- One of a pair that closes a tall slot from behind, so that fingers stay away from a lift. A flat arm, 7.94 mm thick, travels up and down between the pair.
- Datum: the bar's fixing axis, upright, 17.5 mm to the side of the arm's mid-plane.
- Ends: an M4 screw on that axis at the foot and at the top, between two faces 956 mm apart.
- It carries a strip brush over its whole length: back 4 x 3 mm, bristles 1.5 mm thick, reaching the arm's mid-plane. The bristles must be able to bend aside as the arm passes.
- Room across the wall's depth: 8.5 mm inward of the axis, to the lift's carriage, and 7.5 mm outward, to the skin.
- Room on the side away from the arm: 4.5 mm from the axis, where one of the pair passes the edges of two decks of the frame.
- Load: a finger wedging sideways with 15 N at mid-height; the bar must not touch the arm.
- 80 a year.

A constant section 956 mm long, with a groove for a brush and a screw port, is a profile's job. The bar is sawn from grooved 6063 aluminium, tapped M4 14 mm deep at both ends in a jig, and anodised.

The section is 12.7 x 16 mm. Its face stands 12 mm from the port, which leaves 5.5 mm to the arm's mid-plane and so 1.5 mm beside the arm. A 15 N push at mid-height, with the ends taken as hinged, bows it about 1.3 mm, so it just stays clear.

The groove has three steps. A seat 4.2 x 3.2 mm holds the brush's back, a 2.2 mm neck keeps it in, and a mouth 6 mm wide and 3.5 deep gives the bristles room to fold. The mouth's edges are rounded to 1 mm and the outer corners to 1.5 mm. At 12.7 mm, the bar keeps 2.1 mm from the carriage and about 1.1 mm from the skin. Its back lies 4 mm from the port, and so 0.5 mm from the decks.

The part in CadQuery (millimetres):

```python
"""Guard bar. Two stand behind the slot in the back. They are fixed to the lift, and so keep their gap to its arm."""

import cadquery as cq

TAP_DRILL = {3: 2.5, 4: 3.3, 5: 4.2, 6: 5, 8: 6.8}

BUFFER_H = 10
COLUMN_END_THREAD = 14
LIFTS = {"Upper": (-44, 1080, 10), "Lower": (56, 810, 5)}  # y, stroke, height above the lowest as drawn
CARRIAGE_H = 126
GUARD_S = 12.7
GUARD_R = 1.5
GUARD_FACE, GUARD_BACK = 12, 4  # from its port
BRUSH_GROOVE = [(6, 3.5), (2.2, 1), (4.2, 3.2)]  # width and depth of its mouth, in which the bristles bend, its neck and its seat


def column_length(lift):
    return LIFTS[lift][1] + CARRIAGE_H + 2 * BUFFER_H


def guard(length):
    """Its port lies at the origin, and its groove opens toward +y."""
    body = (
        cq.Workplane("XY")
        .box(GUARD_S, GUARD_FACE + GUARD_BACK, length, centered=(True, False, False))
        .translate((0, -GUARD_BACK, 0))
        .edges("|Z")
        .fillet(GUARD_R)
    )
    top = GUARD_FACE
    for width, depth in BRUSH_GROOVE:
        top -= depth
        body = body.cut(
            cq.Workplane("XY")
            .box(width, depth, length, centered=(True, False, False))
            .translate((0, top, 0))
        )
    mouth = BRUSH_GROOVE[0][0] / 2 + 0.1
    return (
        body.edges("|Z")
        .edges(cq.selectors.BoxSelector((-mouth, GUARD_FACE - 0.1, 0), (mouth, GUARD_FACE + 0.1, length)))
        .fillet(1)
    )


length = column_length("Lower")
bar = (
    guard(length)
    .faces(">Z")
    .workplane(origin=(0, 0, length))
    .hole(TAP_DRILL[4])
    .faces(">Z")
    .workplane(origin=(0, 0, length))
    .hole(4, COLUMN_END_THREAD)
    .faces("<Z")
    .workplane(origin=(0, 0, 0))
    .hole(4, COLUMN_END_THREAD)
)

result = bar
```
